This part joins the three rear rotor arms of a spraying drone to its body. Datum: aircraft centre at ground; x aft, y right, z up, mm.
- Side arms: faces centred (234,±190,561), pointing 20.5° aft of abeam, 1° up. M5 at 38 x 53, plus two 54.5 forward, 40 apart; pattern's fore end 13° down.
- Tail arm: face x=330, M5 at 38 x 53 about z=580, rising 8°.
- All arms: 25 mm cable hole.
- Box beams 30 x 60 x 2, ending x=164.5, centred (±190,572); M5 at x=122 and 150.
- Leg sockets under z=518: M5 at (179,±152), (228,±152), (179,±193).
- Lid at z=602, M4. Through it, also M4: hooks for the folded front arms at (158,±154), (184,±129); cover at (216,±129), (315,±127).
- Battery, 10.1 kg, fills x<246, |y|<123; hangs at x=167–172. Its socket, guides and catch bolt alongside.
- Power board (287,0,528), M3; camera (330,0,536), hose manifold (315,0,518), power cable's clip (288,147,531), M4.
- Load: 183 N up per rotor, 802 mm from side faces, 520 mm from the tail's.
- Outdoors, chemicals. 20,000 a year.

Three arm faces, two beam joints and dozens of screw points in one piece call for a die casting, in A380. Its 3 to 4% of copper lets it corrode in the spray, so it is painted. I make it a channel, open upward so that it leaves the die and can be wired from above; the lid closes it into a box. Each arm's face needs a slide in the die: the side faces lean 1° against the pull and their flutes are closed below, and the tail's face has no draft. It wraps round the battery's bay.

Floor and plain walls are 3 mm, with 1.1° of draft. The side arms load their faces most: 183 N x 0.802 m = 147 N·m, or about 2.8 kN on a row of bolts across 53 mm. Those seats are therefore about 6 mm thick at the rim and nearly 9 mm at the floor, with flutes that core out the metal behind the lid's screw columns. The end walls toward the beams are 5.5 mm.

Hollow tongues reach 54 mm into the beams, for glue and two screws each, and let cables through. A rib carries each tongue's inner wall on into the floor. Two short rails in the bay carry the battery.

CAD program (CadQuery, mm):

```python
"""Rear frame."""

from math import copysign, cos, radians, sin, tan
import cadquery as cq

ROTOR_X, ROTOR_Y, ARM_Z = 515, 941, 561
SWEEP, DIHEDRAL, SIDE_ARM = 20.5, 1, 782    # side arms: angle from abeam, climb, joint face to motor
RISE, NECK_Z = 8, 580                       # tail arm: climb, height at the frame
TAIL_NECK = 35
ROLL = 13                                   # rear arms fold forward and down
BASE_H = 20
HINGE_BOLTS = [(x, y) for x in (-19, 19) for y in (-26.5, 26.5)]
TOE_BOLTS = [(54.5, -20), (54.5, 20)]         # side arms only: two more bolts, near the pin that the arm folds on
BOND = 0.1
BOARD_T = 1.6
FRAME_Z, FRAME_TOP, FRAME_WALL, SEAT_WALL, END_WALL, FRAME_DRAFT = 518, 600, 3, 9, 5.5, 1.1
FRAME_END, BAY_X, BAY_Y, FRAME_BACK, SEAT_STOCK = 165, 248, 136, 330, 2.5
BEAM_Y = 190
BEAM_W = 30
BEAM_H = 60
BEAM_WALL = 2
BEAM_BOLTS, BEAM_BOLT_Z, TONGUE_END = (122, 150), 587, 110
HOOK_EARS, COVER_EARS, LAMP_EAR = [(158, 154), (184, 129)], [(216, 129), (315, 127)], (331, 68)
LEG_SCREWS = [(179, 152), (228, 152), (179, 193)]
LID_PAD = 2
LID_Z = FRAME_TOP + LID_PAD
FLOOR_BOSS, CABLE_HOLE, DRAINS, TRUNK_D = 10, 25, [(250, 168), (257, 25)], 14
HUB_X = 287
TERMINAL_H = 8
HUB_SCREWS = [(x, y) for x in (-23, 23) for y in (-57, 57)]
HUB_TERMINALS = [(-16, -14), (-16, 14), (-17, 75), (17, 75)]
MANIFOLD_X = 304
MANIFOLD_SCREW_Y = 15
BRACKET_SCREWS = [(280, -105), (280, -27), (280, 27), (280, 105)]
SOCKET_Z, SOCKET_SCREW_Y, TANG, TANG_COLLAR = 535, 29, (16, 4), 18
TERMINAL_Z = FRAME_Z + FLOOR_BOSS + BOARD_T + TERMINAL_H
CAMERA_Z, CAMERA_SCREW_Y = 536, 27
BATTERY_Y = 122.6
RAIL_X = (167, 172)
RAIL_L = 30
CATCH_SCREWS = [(148, -65), (160, -65)]
GUIDE_X = 219
GUIDE_SCREWS = [(10.7, -24), (-10.7, -69)]
PITCH = {3: 0.5, 4: 0.7, 5: 0.8}
X, Y, Z = cq.Vector(1, 0, 0), cq.Vector(0, 1, 0), cq.Vector(0, 0, 1)


def rounded(corners):
    """The corners (x, y, radius) of a polygon, anticlockwise: each a point, or an arc's start, middle and end."""
    if sum(a[0] * b[1] - a[1] * b[0] for a, b in zip(corners, [*corners[1:], corners[0]])) < 0:
        corners = corners[::-1]
    points, out = [cq.Vector(c[0], c[1], 0) for c in corners], []
    for k, corner in enumerate(corners):
        p = points[k]
        if len(corner) < 3 or not corner[2]:
            out.append([p])
            continue
        u, v = (p - points[k - 1]).normalized(), (points[(k + 1) % len(points)] - p).normalized()
        r, half_turn = corner[2], u.getAngle(v) / 2
        run = r * tan(half_turn)
        out.append([p - u * run, p + (v - u).normalized() * (r / cos(half_turn) - r), p + v * run])
    return out


def outline(corners):
    """A closed wire: the polygon with rounded corners."""
    parts = [[(p.x, p.y) for p in part] for part in rounded(corners)]
    wire = cq.Workplane("XY").moveTo(*parts[0][-1])
    for part in parts[1:]:
        wire = wire.lineTo(*part[0])
        if len(part) == 3:
            wire = wire.threePointArc(part[1], part[2])
    if len(parts[0]) == 3:
        wire = wire.lineTo(*parts[0][0]).threePointArc(parts[0][1], parts[0][2])
    return wire.close()


def oblong(x0, x1, y0, y1, r=0):
    return [(x0, y0, r), (x1, y0, r), (x1, y1, r), (x0, y1, r)]


def both_sides(half):
    """Points of the right side, followed by their mirror images."""
    return [*half, *((p[0], -p[1], *p[2:]) for p in half[::-1])]


def tapered(corners, z0, z1, angle=1.5):
    """The outline at z0, drawn to z1 with draft."""
    solid = outline(corners).extrude(abs(z1 - z0), taper=angle)
    if z1 < z0:
        solid = solid.mirror("XY")
    return solid.translate((0, 0, z0))


def rod(d, at, way, length, angle=0):
    """A round boss or hole, d across at its start; angle is its draft."""
    at = cq.Vector(at)
    if angle:
        return cq.Solid.makeCone(d / 2, d / 2 - length * tan(radians(angle)), length, at, way)
    return cq.Solid.makeCylinder(d / 2, length, at, way)


def rib(corners, thickness, y, angle=1.0):
    """An upright rib (x, z) centred on y; it is thickest at its lowest corner and thins upward."""
    low, high = min(c[1] for c in corners), max(c[1] for c in corners) + 1
    thin = thickness / 2 - (high - low) * tan(radians(angle))
    wedge = (
        cq.Workplane("YZ")
        .polyline([(y - thickness / 2, low), (y + thickness / 2, low), (y + thin, high), (y - thin, high)])
        .close()
        .extrude(500)
    )
    flat = cq.Workplane("XZ", origin=(0, y, 0)).polyline(corners).close().extrude(thickness, both=True)
    return flat.intersect(wedge)


def drilled(at, along, d, depth):
    """A drilled hole, with the drill's point."""
    point = cq.Solid.makeCone(d / 2, 0, 0.3 * d, cq.Vector(at) + along * depth, along)
    return rod(d, at, along, depth).fuse(point)


def tapped(size, at, along, depth):
    core = drilled(at, along, size - PITCH[size], depth + 2 * PITCH[size])
    return core.fuse(rod(size, at, along, depth)).clean()


def side_joint(right):
    """The joint face of a rear side arm: x toward the fold, z along the arm."""
    level, climb = cq.Vector(sin(radians(SWEEP)), right * cos(radians(SWEEP)), 0), radians(DIHEDRAL)
    way, up = level * cos(climb) + Z * sin(climb), Z * cos(climb) - level * sin(climb)
    motor, roll = cq.Vector(ROTOR_X, right * ROTOR_Y, ARM_Z + SIDE_ARM * way.z), radians(-ROLL)
    fold = up.cross(way) * (right * cos(roll)) + up * sin(roll)
    return cq.Plane(motor - way * SIDE_ARM, fold, way)


def tail_joint():
    way = cq.Vector(cos(radians(RISE)), 0, sin(radians(RISE)))
    down = cq.Vector(sin(radians(RISE)), 0, -cos(radians(RISE)))
    return cq.Plane(cq.Vector(FRAME_BACK, 0, NECK_Z) + way * (TAIL_NECK + BASE_H), down, way)


TAIL = tail_joint()
REAR_LEFT = side_joint(-1)
REAR_RIGHT = side_joint(1)

MANIFOLD_FOOT_X = 11
SEAT = REAR_RIGHT.toWorldCoords((0, 0, -BASE_H))
SEAT_WAY = REAR_RIGHT.zDir
SEAT_PLANE = cq.Plane(SEAT, SEAT_WAY.cross(Z), SEAT_WAY)
FLOOR_Z = FRAME_Z + FRAME_WALL
EARS = [*HOOK_EARS, *COVER_EARS, LAMP_EAR]
CATCH_PLACE = cq.Plane(cq.Location(cq.Vector(FRAME_END, 0, FRAME_TOP), Y, -FRAME_DRAFT))
GUIDE_WALL = cq.Plane(cq.Location(cq.Vector(0, BAY_Y, FRAME_TOP), X, FRAME_DRAFT))
TONGUE_Z = FRAME_TOP - BEAM_H + 2 * (BEAM_WALL + BOND)


def seat_y(x, proud):
    """The line of the right hinge seat in plan, moved outward by proud."""
    return SEAT.y + (proud - (x - SEAT.x) * SEAT_WAY.x) / SEAT_WAY.y


def frame_plan(wall=0, seat=0):
    """The rim of an end frame, less the thickness of its plain walls and of its hinge seats."""
    end, corner = FRAME_END + END_WALL * wall / FRAME_WALL, 296 - wall * 0.7
    return both_sides([(BAY_X + wall, BAY_Y + wall, 14 + wall), (end, BAY_Y + wall, 7 - wall), (end, seat_y(end, SEAT_STOCK - seat), 3),
                       (corner, seat_y(corner, SEAT_STOCK - seat), 10 - wall), (FRAME_BACK + SEAT_STOCK - seat, 42 + 2.2 * seat, 10)])


LID_SCREWS = [(FRAME_BACK - 5, 42), (BAY_X + 5, 42), (BAY_X + 5, 105), *((x, seat_y(x, -5.7)) for x in (214, 276))]
TRUNK_CLIPS = [cq.Plane(cq.Location(cq.Vector(277, side * 138, TERMINAL_Z + 1), Z, 90 + 38 * side)) for side in (1, -1)]       # clips for the power cable between the end frames; x along the cable
CLIP_FEET = [clip.toWorldCoords((0, -TRUNK_D / 2 - 7, -TRUNK_D / 2 - 1)) for clip in TRUNK_CLIPS]


def frame_casting():
    half = BEAM_W / 2 - BEAM_WALL - BOND
    pads = [(x + dx, half - wall) for x in BEAM_BOLTS for dx, wall in ((-8, 3), (-4.5, 5.4), (4.5, 5.4), (8, 3))]      # for the beams' screws
    way = [(TONGUE_END - 9, 3 - half), (TONGUE_END - 9, half - 3), *pads[:-1], (FRAME_END + 9, half - 5), (FRAME_END + 9, 3 - half)]

    block = tapered(frame_plan(), FRAME_TOP, FRAME_Z, FRAME_DRAFT)
    body = block
    for y in (-BEAM_Y, BEAM_Y):     # tongues that go into the side beams
        body = body.union(tapered(oblong(TONGUE_END, FRAME_END + 4, y - half, y + half, 1.2), FRAME_TOP, TONGUE_Z, 0.7))
    for (x, y), angle in zip(EARS, (0, 90, 90, 196, 196)):
        for side in (-1, 1):
            ear = tapered(oblong(-6, 11, -6, 6, 5), FRAME_TOP, FRAME_TOP - 6.5, 3)
            body = body.union(ear.rotate((0, 0, 0), (0, 0, 1), side * angle).translate((x, side * y, 0)))

    room = tapered(frame_plan(FRAME_WALL, SEAT_WALL), FRAME_TOP, FLOOR_Z, FRAME_DRAFT).faces("<Z").edges().fillet(1.2)
    body = body.cut(room)
    for y in (-BEAM_Y, BEAM_Y):     # cable ways
        cable_way = tapered([(u, v * copysign(1, y)) for u, v in way], FRAME_TOP, TONGUE_Z + 3, 1.2)
        body = body.cut(cable_way.translate((0, y, 0)))

    for x, y in both_sides(LID_SCREWS):
        column = rod(7.4, (x, y, FRAME_TOP), -Z, FRAME_TOP - FLOOR_Z, -0.7)
        body = body.union(cq.Workplane(obj=column).intersect(block))
    for d, points in ((7.2, LID_SCREWS), (9.5, EARS)):
        for x, y in both_sides(points):
            body = body.union(rod(d, (x, y, FRAME_TOP), Z, LID_PAD, 5))
    for y in (-BEAM_Y, BEAM_Y):     # ribs that carry each tongue's inner wall on into the floor
        web = [(FRAME_END + 5, FLOOR_Z), (FRAME_END + 48, FLOOR_Z), (FRAME_END + 47, FLOOR_Z + 5), (FRAME_END + 5, FRAME_TOP - 28)]
        body = body.union(rib(web, 4.4, y - copysign(half - 1, y), FRAME_DRAFT))
    for side in (-1, 1):            # rails that the battery hangs on
        rail = oblong(*RAIL_X, *sorted((side * (BATTERY_Y + 0.6), side * (BAY_Y + 3))), 1.5)
        body = body.union(tapered(rail, FRAME_TOP, FRAME_TOP - RAIL_L, 1.2))
    body = body.union(tapered(oblong(FRAME_BACK + SEAT_STOCK - SEAT_WALL, FRAME_BACK + SEAT_STOCK, -36, 36, 1.5), FRAME_TOP, FRAME_TOP + 8, 3))

    side_seat = cq.Workplane(SEAT_PLANE).rect(180, 120).extrude(10)
    tail_seat = (
        cq.Workplane("XY")
        .box(10, 112, FRAME_TOP + 10 - FRAME_Z, centered=(False, True, False))
        .translate((FRAME_BACK, 0, FRAME_Z))
    )
    body = body.cut(side_seat).cut(side_seat.mirror("XZ")).cut(tail_seat)
    for x, y in LID_SCREWS[-2:]:    # flutes core the seats out behind the lid's columns
        flute = cq.Workplane(obj=rod(9, cq.Vector(x, y, FLOOR_Z + 2) + SEAT_WAY * 8.9, Z - SEAT_WAY * SEAT_WAY.z, 62))
        body = body.cut(flute).cut(flute.mirror("XZ"))

    bosses = [(HUB_X + x, y, FRAME_Z + FLOOR_BOSS) for x, y in HUB_SCREWS]
    bosses += [foot.toTuple() for foot in CLIP_FEET]
    bosses += [(x, y, FLOOR_Z + 3) for x, y in BRACKET_SCREWS + both_sides([(MANIFOLD_X + MANIFOLD_FOOT_X, MANIFOLD_SCREW_Y)])]
    for x, y, z in bosses:
        body = body.union(rod(9, (x, y, FLOOR_Z), Z, z - FLOOR_Z, 3.5))
    return body


def frame_holes():
    """The holes of the end frame; each hinge's bolt pattern sets the angle of its fold."""
    holes = []
    for x, y in [(0, 0), *HINGE_BOLTS]:
        at, way = TAIL.toWorldCoords((x, y, -BASE_H)), -TAIL.zDir
        at = at + way * ((FRAME_BACK - at.x) / way.x - (0.5 if x else 0))
        holes.append(tapped(5, at, way, 11) if x else drilled(at, -X, CABLE_HOLE, 10))
    for joint in (REAR_LEFT, REAR_RIGHT):
        for x, y in [(0, 0), *HINGE_BOLTS, *TOE_BOLTS]:
            at, way = joint.toWorldCoords((x, y, -BASE_H)), -joint.zDir
            holes.append(tapped(5, at, way, 11) if x else drilled(at, way, CABLE_HOLE, 10))
    holes += [tapped(4, (x, y, LID_Z), -Z, 10) for x, y in both_sides(EARS + LID_SCREWS)]
    holes.append(tapped(4, CLIP_FEET[0], -Z, 8.5))
    holes += [tapped(5, (x, side * (BEAM_Y + BEAM_W / 2 - BEAM_WALL), BEAM_BOLT_Z), Y * -side, 8) for x in BEAM_BOLTS for side in (-1, 1)]
    holes += [drilled((x, y, FRAME_Z), Z, 5.5, 4) for x, y in both_sides(LEG_SCREWS + DRAINS)]
    holes += [tapped(3, (HUB_X + x, y, FRAME_Z + FLOOR_BOSS), -Z, 7.2) for x, y in HUB_SCREWS]
    holes += [tapped(4, (MANIFOLD_X + MANIFOLD_FOOT_X, y, FRAME_Z), Z, 8) for y in (-MANIFOLD_SCREW_Y, MANIFOLD_SCREW_Y)]
    holes += [tapped(4, (FRAME_BACK, y, CAMERA_Z), -X, 10) for y in (-CAMERA_SCREW_Y, CAMERA_SCREW_Y)]
    holes.append(drilled((FRAME_BACK, 0, CAMERA_Z + 7), -X, 10, 10))
    holes += [drilled(CATCH_PLACE.toWorldCoords((-1, y, z)), X, 4.5, 8) for y, z in CATCH_SCREWS]
    for x, z in GUIDE_SCREWS:
        at = GUIDE_WALL.toWorldCoords((x, -1, z))
        holes += [drilled((GUIDE_X + side * at.x, side * at.y, at.z), Y * side, 4.5, 6) for side in (1, -1)]
    holes += [drilled((BAY_X, y, TERMINAL_Z + TANG[1] / 2), X, TANG_COLLAR, 6) for x, y in HUB_TERMINALS[:2]]
    return holes + [drilled((BAY_X, y, SOCKET_Z), X, 4.5, 6) for y in (-SOCKET_SCREW_Y, SOCKET_SCREW_Y)]


part = frame_casting()
for hole in frame_holes():
    part = part.cut(cq.Workplane(obj=hole))

result = part
```
